We need the upper half of a spring strut for the wheel arms of a tracked mine robot. Distances are measured down from the upper pin's axis.

- The 13.9 mm pin crosses between two plates 48 mm apart. It is clamped there, and this part swings on it in a bought polymer bush, 16 mm outside and 25 mm long.
- A 13.9 mm rod slides in from below, in a second bush of that size and a wiper 20 mm outside and 4 mm high. Its end stands at 50 mm at full droop and 21 mm at full bump.
- A coil spring, 42 mm outside and 28 mm inside, ends at 16 mm and pushes up with 2.2 kN at full bump.
- A rubber buffer on the rod would reach 74 mm at full bump; by then this part must have squeezed it by 4 mm.

Slurry is everywhere. We build 600 a year.

The part is a guide, a spring seat and an eye in one, and nearly all of it is round. I turn it from C45 bar and ream the cross hole for the pin's bush.

The mouth lies 78 mm below the pin, which gives the buffer its 4 mm of squeeze. The wiper's seat comes first, then a 16 mm bore for the bush. The bore runs on to 17 mm below the pin, so the rod's end keeps 4 mm at full bump. It stops short of the cross hole, which keeps dirt from entering at the top.

A 25 mm body leaves 1.5 mm to the spring all round and 4.5 mm of wall round the bore. The spring bears on a flange of 42 mm, 4 mm thick. At 2.2 kN, acting 5 mm out from the body, the flange's root bends at about 52 MPa.

The model, in OpenSCAD:

```openscad
// Strut sleeve.

$fn = 96;

SEAT_HIGH = 16;
STRUT_BUSH = [16, 14, 25];
STRUT_WIPER = [20, 13.9, 4];
SPRING_OD = 42;
STRUT_MOUTH = -SEAT_HIGH - 62;

// [radius, height] or [radius, height, chamfer]
STRUT_SLEEVE = [
    [STRUT_WIPER[0] / 2, STRUT_MOUTH, 0.5],
    [12.5, STRUT_MOUTH, 1],
    [12.5, -SEAT_HIGH],
    [SPRING_OD / 2, -SEAT_HIGH],
    [SPRING_OD / 2, 4 - SEAT_HIGH, 1],
    [12.5, 4 - SEAT_HIGH],
    [12.5, 12, 2],
    [0, 12],
    [0, 3.8 - SEAT_HIGH],
    [STRUT_BUSH[0] / 2, -1 - SEAT_HIGH],
    [STRUT_BUSH[0] / 2, STRUT_MOUTH + STRUT_WIPER[2], 0.5],
    [STRUT_WIPER[0] / 2, STRUT_MOUTH + STRUT_WIPER[2]]
];

function xy(p) = [p[0], p[1]];

// The point at a distance from p on the way to q.
function toward(p, q, distance) =
    xy(p) + (xy(q) - xy(p)) * distance / norm(xy(q) - xy(p));

function chamfered(section) =
    let (n = len(section))
    [for (k = [0 : n - 1])
        let (p = section[k])
        each len(p) == 2
            ? [p]
            : [toward(p, section[(k + n - 1) % n], p[2]),
               toward(p, section[(k + 1) % n], p[2])]];

// A turned piece from its half section, with its chamfers.
module spin(section) {
    rotate_extrude()
        polygon(chamfered(section));
}

module strut_sleeve() {
    difference() {
        spin(STRUT_SLEEVE);
        rotate([90, 0, 90])
            cylinder(d = STRUT_BUSH[0], h = SPRING_OD, center = true);
    }
}

strut_sleeve();
```
